Where a robot's hollow rear axle meets the hull, a plate must keep water out and hold the axle's inner bearing in place. Measured outwards from the hull's side face, the hull has a 46 mm bore 7 mm deep, with four M4 threads on a 54 mm circle. The bearing housing, with a 64 mm flange and a 46 mm pilot bore, starts at 3 mm. The bearing's 37 mm outer ring starts at 5 mm; its inner ring is 25.4 mm across, and the axle's end stands at 4.5 mm. A 12 mm shaft turns slowly through the middle and needs a 12 x 22 x 4 lip seal. Side thrust reaches 250 N in a slide. We need 60 a year, for use in rain and mud.

Everything here is round and concentric, so the plate is turned from 6061, drilled and anodised.

A spigot 6 mm long enters the hull's bore. Its groove is 43.6 mm across and 2.2 mm wide, which squeezes a 1.5 mm O-ring to 1.2 mm. The 3 mm flange lies between hull and housing, and four 4.5 mm holes let the housing's screws clamp all three. A second pilot, 2 mm high, centres the housing. It is too short for a ring's 2.2 mm groove, and without a seal water would creep between flange and housing to the bearing. So a thin bead of neutral-cure silicone sealant goes on the flange's outer face before the joint is screwed together. It runs all round the pilot, on the 1.75 mm of land inside the screw holes, so that water coming down these holes is stopped too. Whoever opens the joint must clean it and lay a new bead.

The shaft seal sits in a 22 mm bore against a shoulder, so that it can't be pushed through. Beyond it a 14 mm hole leaves 1 mm round the shaft. The outer face bears on the bearing's outer ring only: a recess 26 mm across and 1 mm deep clears the inner ring, and leaves 0.5 mm to the turning axle.

The model, in CadQuery:

```python
"""Seal plate. Closes the inner end of a rear axle's bearing housing; the 12 mm shaft's seal sits in its middle."""

import cadquery as cq

FIT = 0.05  # comes off a shaft or spigot that slides in
LEAD = 0.5  # lead-in chamfer
CLEAR = {2: 2.4, 2.5: 2.9, 3: 3.4, 4: 4.5, 5: 5.5}
FLANGE_D = 64
BOLT_D = 54
SPIGOT_D = 46
PLATE_IN = -6
PLATE_T = 3
AXLE_BEARINGS = (5, 27)
MOTOR_PILOT = 22

PLATE_OUT = AXLE_BEARINGS[0]


def plate_outside(pilot):
    """The spigot with its O-ring's groove, the flange, and the pilot for the housing."""
    return [(pilot, PLATE_IN), (pilot, -4.3), (43.6, -4.3), (43.6, -2.1), (pilot, -2.1), (pilot, 0), (FLANGE_D, 0), (FLANGE_D, PLATE_T), (pilot, PLATE_T), (pilot, PLATE_OUT)]


# At assembly, silicone sealant goes on the flange's outer face, all round between the pilot and the screw holes
SEAL_PLATE = [(MOTOR_PILOT, PLATE_IN), *plate_outside(SPIGOT_D - FIT), (26, PLATE_OUT), (26, PLATE_OUT - 1), (14, PLATE_OUT - 1), (14, 1), (MOTOR_PILOT, 1)]

plate = (
    cq.Workplane("XZ")
    .polyline([(d / 2, z) for d, z in SEAL_PLATE])
    .close()
    .revolve(360, (0, 0, 0), (0, 1, 0))
)
plate = plate.faces("<Z").edges().chamfer(LEAD)
plate = plate.faces(">Z").edges(cq.selectors.RadiusNthSelector(-1)).chamfer(LEAD)

screw_holes = (
    cq.Workplane("XY")
    .polarArray(BOLT_D / 2, 45, 360, 4)
    .circle(CLEAR[4] / 2)
    .extrude(PLATE_T)
)

result = plate.cut(screw_holes)
```
